- Carries the two sprung feet of a wheeled pressure washer and ties them to the cart's sides.
- Datum: floor level, midway between the feet.
- Feet: vertical 7.94 mm bolts, 102 mm either side of centre, which must slide freely. Each foot's spring pushes up through a 31.75 mm washer whose top is 71 mm above the floor. A 25.4 mm washer and a locknut stop the bolt from above.
- Cart sides: inner faces 124 mm from centre. The handle's tubes lie inside them, with outer surfaces 121 mm from centre.
- Four 1/4 in carriage bolts with 6.35 mm square necks clamp side and tube together, 130 mm above the floor and 31.75 mm fore and aft of the feet.
- Worst load: 270 N up at each foot, when someone leans on the handle.
- Wet, outdoors. 3,000 a year.

The bracket has to reach from the springs up to the handle bolts and fit the 3 mm gap between cart side and tube. One U of 3 mm aluminium 5052 does both, laser-cut and folded twice. It is 248 mm wide, 90 mm long and 74 mm high, and needs no bolts of its own.

The feet sit close to the upright sides, so the floor of the U bends little. 270 N at 20.5 mm from the side's mid-thickness gives 5.5 N m on a 90 mm strip, less the bolt hole: 45 MPa.

The outer bend radius is 6 mm, which starts the curve 118 mm from centre. The spring washer ends at 117.9 mm, so it still sits flat.

The foot holes are 8.8 mm, leaving the 7.94 mm bolts free to slide. The side holes are 6.8 mm squares, so the carriage bolts' necks pass.

The part in FreeCAD (millimetres):

```python
"""Foot bracket. The origin is on its underside, 71 mm above the brief's datum; X runs fore and aft, Z up."""

import FreeCAD as App
import Part
from FreeCAD import Vector

SIDES = (-1, 1)
WHEEL_R = 130
SHEET = 3
HALF_WIDTH = 127
REAR_BOLTS = (311.5, 375)
BOLT_HOLE, BOLT_HOLE_8 = 6.8, 8.8
BRACKET_X, BRACKET_L, BRACKET_Z, BRACKET_TOP = sum(REAR_BOLTS) / 2, 90, 71, 145
BRACKET_HALF = HALF_WIDTH - SHEET
FOOT_Y = 102


def channel_block(inset):
    """Block with rounded lower edges, inset from the outside of the channel."""
    half = BRACKET_HALF - inset
    block = Part.makeBox(
        BRACKET_L, 2 * half, BRACKET_TOP - BRACKET_Z - inset, Vector(-BRACKET_L / 2, -half, inset)
    )
    lower_edges = [
        e for e in block.Edges
        if e.BoundBox.ZMax < inset + 0.01 and e.BoundBox.YLength < 0.01
    ]
    return block.makeFillet(2 * SHEET - inset, lower_edges)


foot_holes = [
    Part.makeCylinder(BOLT_HOLE_8 / 2, SHEET, Vector(0, s * FOOT_Y, 0))
    for s in SIDES
]

rear_holes = [
    Part.makeBox(
        BOLT_HOLE, 2 * BRACKET_HALF, BOLT_HOLE,
        Vector(x - BRACKET_X - BOLT_HOLE / 2, -BRACKET_HALF, WHEEL_R - BRACKET_Z - BOLT_HOLE / 2),
    )
    for x in REAR_BOLTS
]

result = channel_block(0).cut(channel_block(SHEET)).cut(foot_holes).cut(rear_holes)
Part.show(result)
```
